Job: the tread of a robot vacuum's drive wheel. It must grip tiles, wood, rugs and the edges of door sills, without marking the floor.

The hub is hard ABS. From its axis and its middle plane:
- drum of radius 29, 17 mm wide, hollow inside radius 26.8;
- eight ribs across the drum, 2 mm wide and 1 mm high.

The axle stands 35 mm above the floor. The wheel well leaves a radius of 36 mm. Sideways there is 11 mm of room from the middle plane toward the robot's centre, and 10.5 mm on the other side.

A wheel normally carries 11 N, and 39 N for a moment on a bump. The drive gives 0.145 N m, with peaks of 0.5 N m, in both directions. The tyre must never creep on the hub or come off. Two per robot: 100,000 a year.

A tyre that is stretched on can creep, so I mould this one straight onto the hub, in soft TPE. It flows round the eight ribs, which carry the torque: 0.5 N m at radius 29 is 17 N, spread over eight flanks of 1 × 17 mm, about 0.13 MPa. The tyre is 19 mm wide, 2 mm more than the drum, and its edges reach down to radius 27.6 over both faces. It can't walk off sideways.

The solid band is 4.5 mm thick over the drum. On it stand blocks 1.5 mm high, up to the required radius of 35: 22 chevrons in the middle, and a row of 22 shoulder blocks on each side, half a pitch further round. Their edges catch sills and carpet. The shoulders fall to radius 34.1, so the middle carries the wheel on hard floors and it turns easily.

The blocks' flanks lean 28 degrees. With the give of the rubber, that lets four slides, a quarter each, pull off the tread.

CAD program (FreeCAD, mm):

```python
"""Tyre. A row of chevrons between two rows of shoulder blocks.

The axle is the z axis, and +z points away from the robot's centre. The tyre's middle plane lies at z = -10.5.
"""

import FreeCAD as App
import Part
from FreeCAD import Vector
from math import hypot, radians, tan

DRAFT = 1
R_WHEEL = 35
TYRE_WIDTH = 19
TREAD_BLOCKS = 22
TREAD_DEPTH = 1.5
SIDES = (1, -1)  # away from the robot's centre, toward it

ORIGIN = Vector(0, 0, 0)
AXLE = Vector(0, 0, 1)


def polygon(points):
    """The points in counterclockwise order."""
    turn = sum(a[0] * b[1] - a[1] * b[0] for a, b in zip(points, [*points[1:], points[0]]))
    return points if turn > 0 else points[::-1]


def rect(x0, x1, y0, y1):
    return polygon([(x0, y0), (x1, y0), (x1, y1), (x0, y1)])


def offset(points, distance):
    """A counterclockwise outline with its sides moved outward and its corners kept sharp."""
    normals = []
    for a, b in zip(points, [*points[1:], points[0]]):
        dx, dy = b[0] - a[0], b[1] - a[1]
        length = hypot(dx, dy)
        normals.append((dy / length, -dx / length))
    moved = []
    for k, (x, y) in enumerate(points):
        m, n = normals[k - 1], normals[k]
        scale = distance / (1 + m[0] * n[0] + m[1] * n[1])
        moved.append((x + scale * (m[0] + n[0]), y + scale * (m[1] + n[1])))
    return moved


def prism(outline, z0, z1, draft=DRAFT):
    """An extrusion that has its outline at z0 and narrows toward z1 by the draft."""
    start = [Vector(x, y, z0) for x, y in outline]
    end = [Vector(x, y, z1) for x, y in offset(outline, -abs(z1 - z0) * tan(radians(draft)))]
    loops = [start, end]
    for k in range(len(start)):
        loops.append([start[k - 1], start[k], end[k], end[k - 1]])
    faces = [Part.Face(Part.makePolygon([*loop, loop[0]])) for loop in loops]
    return Part.Solid(Part.Shell(faces))


def turned(points):
    """A profile of (radius, z) revolved about z."""
    corners = [Vector(r, 0, z) for r, z in points]
    face = Part.Face(Part.makePolygon([*corners, corners[0]]))
    return face.revolve(ORIGIN, AXLE, 360)


TYRE_Z = (-1 - TYRE_WIDTH, -1)


def make_wheel_hub():
    """The outside of the hub, which shapes the seat in the tyre."""
    z0, z1 = TYRE_Z[0] + 1, TYRE_Z[1] - 1
    hub = Part.makeCone(29 - (z1 - z0) * tan(radians(DRAFT)), 29, z1 - z0, Vector(0, 0, z0))
    key = prism(rect(28, 30, -1, 1), z1, z0)
    keys = [key.rotated(ORIGIN, AXLE, 45 * k) for k in range(8)]  # key the tyre
    return hub.fuse(keys).removeSplitter()


z0, z1 = TYRE_Z
middle, pitch, root = (z0 + z1) / 2, 360 / TREAD_BLOCKS, R_WHEEL - TREAD_DEPTH
chevron_block = polygon([(-1.7, middle), (-3.4, middle + 3), (2.2, middle + 3), (4, middle), (2.2, middle - 3), (-3.4, middle - 3)])
shoulders = [polygon([(-2.2, middle + side * 5.7), (-3.6, middle + side * 10), (2.2, middle + side * 10), (3.6, middle + side * 5.7)]) for side in SIDES]

tyre = Part.makeCylinder(root, TYRE_WIDTH, Vector(0, 0, z0))
tyre = tyre.makeFillet(1, [e for e in tyre.Edges if isinstance(e.Curve, Part.Circle)])
tyre = tyre.cut(Part.makeCylinder(27.6, TYRE_WIDTH + 2, Vector(0, 0, z0 - 1)))

tread = turned([(root - 1, z0 + 0.3), (R_WHEEL - 0.9, z0 + 0.5), (R_WHEEL, z0 + 5.3), (R_WHEEL, z1 - 5.3), (R_WHEEL - 0.9, z1 - 0.5), (root - 1, z1 - 0.3)])
tread = tread.rotated(ORIGIN, AXLE, 180)
blocks = []
for turn, outline in ((0, chevron_block), *[(pitch / 2, shoulder) for shoulder in shoulders]):
    # outlines in (y, z), extruded along x
    block = prism(outline, R_WHEEL + 0.1, root - 0.6, -28).rotated(ORIGIN, Vector(1, 1, 1), 120)
    one = tread.common(block).Solids[0]
    blocks += [one.rotated(ORIGIN, AXLE, turn + k * pitch) for k in range(TREAD_BLOCKS)]
tyre = tyre.fuse(blocks)
tyre = tyre.cut(make_wheel_hub())

result = tyre
Part.show(result)
```
